Inside a housing on a moving trolley, this part carries the electronics and earths the structure. With x from the rail's middle and z from the trolley plate, a beam's rear face, up to z 130 and from x -50 to the right, has M4 threads at x -15 and 72, z 34 and 100; the trolley plate has M4 threads at x -255 and -170, 40 mm ahead of that face. Beam and trolley plate are anodised, which insulates, but these threads are bare metal. It holds three drivers (34 x 118 mm, M4 112 apart), a contactor (45 mm wide, M4 35 x 68 apart), a 215 x 115 supply (M4, 150 x 50), two 99 x 97 supplies (M3, 55 apart) and a 150 x 100 circuit board (M3, 140 x 90), 3 kg in all. Cables cross it; the housing is free from x -282 to 98 and to z 348; 300 a year.

Side by side on one face the units would leave hardly any room for wiring, so I use both. The supplies go in front, above and beside the beam; drivers, contactor and circuit board go behind, where they are reached first.

The plate is 2 mm galvanised sheet, 359 mm wide and 290 high. Zinc is left bare, so its screws earth beam and trolley without scraping paint. The right side is held by the beam. The left side overhangs the beam's end, so there a foot, 124 mm wide, is bent forward 52 mm and screwed down.

Holes for beam and foot are 5 mm for M4, because two neighbours and a bend must agree. Drivers and contactor get clinch nuts, the circuit board pressed standoffs, so one hand can fit them from behind. An earth stud sits near the top edge. Two 36 mm holes with grommets let the cables cross.

The part in CadQuery (millimetres):

```python
"""Electronics plate."""

import cadquery as cq

SIDES = (-1, 1)
CLEAR = {3: 3.4, 4: 4.5, 5: 5.5, 6: 6.6, 8: 9, 12: 13.5}
CLINCH_HOLE, STANDOFF_HOLE = 5.4, 4.2
BEAM_HALF = 40
BEAM_PORTS = [(-29, 34), (29, 34), (-16, 100), (29, 100)]
GROMMET_HOLE = 36
CHASSIS_T, CHASSIS_X, CHASSIS_TOP, CHASSIS_FOOT = 2, (-274, 85), 290, (-150, 52)
CHASSIS_BEAM_SCREWS = [(x, z) for x in (-15, 72) for _, z in BEAM_PORTS[1::2]]
CHASSIS_FOOT_SCREWS = [(-255, 0), (-170, 0)]
CHASSIS_GROMMETS = [(-97, 142), (20, 156)]
DRIVER_HOLES = 112
DRIVER_AT = [(-250 + 55 * k, 84) for k in range(3)]
MOTOR_SUPPLY_AT = (-162, 224)
MOTOR_SUPPLY_HOLES = [(s * 75, t * 25) for s in SIDES for t in SIDES]
CONTROL_SUPPLY_AT = [(-195, 84), (25, 234)]
CONTROL_SUPPLY_HOLES = [(s * 27.5, 0) for s in SIDES]
CONTACTOR_AT = (-88, 72)
CONTACTOR_HOLES = [(-17.5, -34), (17.5, 34)]
BOARD_AT = (-190, 224)
BOARD_HOLES = [(s * 70, t * 45) for s in SIDES for t in SIDES]
EARTH_AT = (-62, 272)


def around(centre, offsets):
    return [(centre[0] + a, centre[1] + b) for a, b in offsets]


CHASSIS_FRONT, CHASSIS_REAR = BEAM_HALF, BEAM_HALF + CHASSIS_T
DRIVER_SCREWS = [(x, z + s * DRIVER_HOLES / 2) for x, z in DRIVER_AT for s in SIDES]
CONTACTOR_SCREWS = around(CONTACTOR_AT, CONTACTOR_HOLES)
MOTOR_SUPPLY_SCREWS = around(MOTOR_SUPPLY_AT, MOTOR_SUPPLY_HOLES)
CONTROL_SUPPLY_SCREWS = [p for at in CONTROL_SUPPLY_AT for p in around(at, CONTROL_SUPPLY_HOLES)]
STANDOFFS = around(BOARD_AT, BOARD_HOLES)

# The foot is bent with inside radius CHASSIS_T
foot_tip = CHASSIS_REAR - CHASSIS_FOOT[1]
foot = (
    cq.Workplane("YZ", origin=(CHASSIS_X[0], 0, 0))
    .moveTo(CHASSIS_REAR, 4 * CHASSIS_T)
    .lineTo(CHASSIS_REAR, 2 * CHASSIS_T)
    .tangentArcPoint((CHASSIS_REAR - 2 * CHASSIS_T, 0), relative=False)
    .lineTo(foot_tip, 0)
    .lineTo(foot_tip, CHASSIS_T)
    .lineTo(CHASSIS_FRONT - CHASSIS_T, CHASSIS_T)
    .tangentArcPoint((CHASSIS_FRONT, 2 * CHASSIS_T), relative=False)
    .lineTo(CHASSIS_FRONT, 4 * CHASSIS_T)
    .close()
    .extrude(CHASSIS_FOOT[0] - CHASSIS_X[0])
)

face = (
    cq.Workplane("XY")
    .box(CHASSIS_X[1] - CHASSIS_X[0], CHASSIS_T, CHASSIS_TOP - 4 * CHASSIS_T, centered=False)
    .translate((CHASSIS_X[0], CHASSIS_FRONT, 4 * CHASSIS_T))
    .edges("|Y")
    .edges(">X or >Z")
    .fillet(4)
)

front = cq.Workplane("XZ", origin=(0, CHASSIS_FRONT, 0))
plate = (
    face.union(foot)
    .copyWorkplane(front)
    .pushPoints(CHASSIS_BEAM_SCREWS + MOTOR_SUPPLY_SCREWS)
    .hole(CLEAR[4] + 0.5, CHASSIS_T)
    .copyWorkplane(front)
    .pushPoints(CONTROL_SUPPLY_SCREWS)
    .hole(CLEAR[3], CHASSIS_T)
    .copyWorkplane(front)
    .pushPoints(DRIVER_SCREWS + CONTACTOR_SCREWS)
    .hole(CLINCH_HOLE, CHASSIS_T)
    .copyWorkplane(front)
    .pushPoints(STANDOFFS)
    .hole(STANDOFF_HOLE, CHASSIS_T)
    .copyWorkplane(front)
    .pushPoints([EARTH_AT])
    .hole(4, CHASSIS_T)
    .copyWorkplane(front)
    .pushPoints(CHASSIS_GROMMETS)
    .hole(GROMMET_HOLE, CHASSIS_T)
    .copyWorkplane(cq.Workplane("XY", origin=(0, 0, CHASSIS_T)))
    .pushPoints(CHASSIS_FOOT_SCREWS)
    .hole(CLEAR[4] + 0.5, CHASSIS_T)
)

result = plate
```
